Two hands work the T-handle of a floor pump, and each needs a soft hold on its half of the bar. The bar is a 30 mm plastic tube, open at the end with a 26 mm bore; measured outward from the grip's inner end, it runs on for 58 mm and carries two raised rings of 30.8 mm at 4 and 51 mm, each 2.5 mm long with a ramp facing outward. Each hand pushes down with up to 300 N and pulls up with 150 N, sometimes wet or gloved, from −10 to +40 °C, and as both ends of the bar are alike, 200,000 a year are wanted.

The hold must be soft, stay on by itself and cover the tube's open end. A TPE sleeve does all three, moulded in one piece round a core and blown off it with air.

- **Bore 29.3 mm.** It stretches over the 30 mm bar and closes behind the two raised rings, so no glue is needed.
- **Closed end.** The bore is 58 mm deep in a 62 mm length. The 4 mm end covers the tube's rim where the palm rests.
- **Outside 33 mm,** a wall of about 1.8 mm. A 34.6 mm rim near each end tells the hand where the grip stops.
- **Finger pad.** An oval pad, 18 mm wide and 1 mm proud, wraps the underside. Turned half round the pump's axis, the same grip fits the other end with its pad still below, so one mould serves both.

The model, in FreeCAD:

```python
"""Grip. Along x from its open end: a rim at each end and a finger pad that wraps the underside."""

from math import radians, tan

import FreeCAD as App
import Part
from FreeCAD import Vector

BAR_L = 176
GRIP_X, GRIP_L, GRIP_D, RIM_D, RIM_W = 30, 62, 33, 34.6, 3
PAD_X, PAD_W, PAD_DROP, PAD_H = 27, 18, 4, 1
GRIP_BORE = 29.3

X_AXIS = Vector(1, 0, 0)

profile = Part.makePolygon([
    Vector(1, 0, 0),
    Vector(1, GRIP_D / 2, 0),
    Vector(GRIP_L - 2, GRIP_D / 2, 0),
    Vector(GRIP_L - 2, GRIP_D / 2 - 1, 0),
    Vector(GRIP_L, GRIP_D / 2 - 1 - 2 * tan(radians(60)), 0),
    Vector(GRIP_L, 0, 0),
    Vector(1, 0, 0),
])
grip = Part.Face(profile).revolve(Vector(0, 0, 0), X_AXIS, 360)

for start in (0, GRIP_L - 1.5 - RIM_W):
    rim = Part.makeCylinder(RIM_D / 2, RIM_W, Vector(start, 0, 0), X_AXIS)
    rim = rim.makeFillet(1, [e for e in rim.Edges if isinstance(e.Curve, Part.Circle)])
    grip = grip.fuse(rim)

# Upright slot, cut to a shell around the grip
left, right = PAD_X - PAD_W / 2, PAD_X + PAD_W / 2
top = -PAD_DROP
bottom = top - GRIP_D
y = -GRIP_D
p1 = Vector(left, y, top - PAD_W / 2)
p2 = Vector(right, y, top - PAD_W / 2)
p3 = Vector(right, y, bottom + PAD_W / 2)
p4 = Vector(left, y, bottom + PAD_W / 2)
slot = Part.Wire([
    Part.Arc(p1, Vector(PAD_X, y, top), p2).toShape(),
    Part.LineSegment(p2, p3).toShape(),
    Part.Arc(p3, Vector(PAD_X, y, bottom), p4).toShape(),
    Part.LineSegment(p4, p1).toShape(),
])
pad = Part.Face(slot).extrude(Vector(0, 2 * GRIP_D, 0))
pad = pad.common(Part.makeCylinder(GRIP_D / 2 + PAD_H, GRIP_L, Vector(0, 0, 0), X_AXIS))

bore = Part.makeCylinder(GRIP_BORE / 2, BAR_L / 2 - GRIP_X, Vector(0, 0, 0), X_AXIS)

result = grip.fuse(pad).cut(bore).removeSplitter()
Part.show(result)
```
